- The shaft of a cleaning roller that scrubs a pool floor.
- Datum: middle of the roller, z along its axis, pulley end positive.
- Carries five rubber sleeves, each 50 mm long, with a hexagonal bore 18.2 mm across flats. They must turn with it.
- Runs in two flanged polymer bushes of 12.05 mm bore. Their flange faces are at z = ±133 and their outer ends at ±142. These flanges take the end thrust.
- Pulley: 12 mm bore with a 4 mm key, from z = 144 to 158. Belt pull about 250 N at z = 151.5, at peak torque.
- Seals with a 22 mm opening surround it from z = ±128 to ±134.
- 2 N m, peak 4, at 300 rpm.
- Submerged in contaminated water, so no cavities.
- 24 a year.

A solid bar leaves nowhere for contaminated water to hide. With hexagonal sleeves, drawn hexagon bar brings the driving flats ready-made, and only the ends need turning. I use 316, 19 mm across flats. The sleeves stretch by 4 percent as they go on, and grip.

The hexagon stays for 251 mm, under all five sleeves. Beyond it, 18 mm collars run through the seals with at least 2 mm all round and end at ±132.8. That leaves 0.2 mm of play at each bush flange, and the collars' shoulders take the thrust.

The journals are 11.97 mm. The belt pulls 14 mm outside the bush's middle, so bending is 250 x 14 / 168 = 21 MPa. The keyway runs from 144 to 158, 2 mm clear of the bush. The pulley end stops at 159 and the other at -140.5, inside its bush.

CAD program (build123d, mm):

```python
"""Roller core. One solid hexagon bar, with nothing for dirty water to get into; its flats drive the sleeves, and +Z is its pulley's end."""

from build123d import *

LEAD_IN = 0.5
PLATE_IN = 134
PLATE_T = 8
PLATE_OUT = PLATE_IN + PLATE_T
BUSH_FLANGE_T = 1
JOURNAL_D, END_PLAY = 11.97, 0.2
DRIVE_RECESS = 2
SHAFT_D = 12
KEY_W = 4
KEY_L = 14
KEY_Z = 13
KEY_FLOOR = 3.5
DRIVE_Y = PLATE_IN + DRIVE_RECESS
CORE_FLATS, CORE_L, CORE_COLLAR_D = 19, 251, 18
PULLEY_FLANGE_T = 1
PULLEY_FROM, PULLEY_HUB_L, PULLEY_FACE = 8, 1, 11
PULLEY_W = PULLEY_HUB_L + 2 * PULLEY_FLANGE_T + PULLEY_FACE
KEY_SHIFT = PULLEY_FROM + KEY_L / 2 - KEY_Z  # a roller's key starts where its pulley does, 2 clear of the bush


def half_section(*corners):
    """Half a turned piece's section from (radius, z) corners; a third number chamfers that corner."""
    points = []
    for before, corner, after in zip((corners[-1], *corners), corners, (*corners[1:], corners[0])):
        if len(corner) == 2:
            points.append(corner)
        else:
            here = Vector(corner[:2])
            points += [tuple(here + (Vector(other[:2]) - here).normalized() * corner[2])[:2] for other in (before, after)]
    with BuildSketch(Plane.XZ) as section:
        Polygon(*points, align=None)
    return section.sketch


def key_seat(z, floor=KEY_FLOOR, width=KEY_W, length=KEY_L):
    with BuildSketch(Plane.YZ.offset(floor)) as seat:
        with Locations((0, z)):
            SlotOverall(length, width, rotation=90)
    return seat.sketch


CORE_SHOULDER = PLATE_IN - BUSH_FLANGE_T - END_PLAY
CORE_ENDS, CORE_KEY_Z = (1.5 - PLATE_OUT, DRIVE_Y + PULLEY_FROM + PULLEY_W + 1), DRIVE_Y + KEY_Z + KEY_SHIFT

journal, collar = JOURNAL_D / 2, CORE_COLLAR_D / 2
with BuildPart() as core:
    revolve(half_section((0, CORE_ENDS[0]), (journal, CORE_ENDS[0], 0.8), (journal, -CORE_SHOULDER), (collar, -CORE_SHOULDER, LEAD_IN), (collar, CORE_SHOULDER, LEAD_IN),
                         (journal, CORE_SHOULDER), (journal, CORE_ENDS[1], 0.8), (0, CORE_ENDS[1])), Axis.Z)
    with BuildSketch():
        RegularPolygon(CORE_FLATS / 2, 6, major_radius=False)
    extrude(amount=CORE_L / 2, both=True)
    extrude(key_seat(CORE_KEY_Z), SHAFT_D, mode=Mode.SUBTRACT)

result = core.part
```
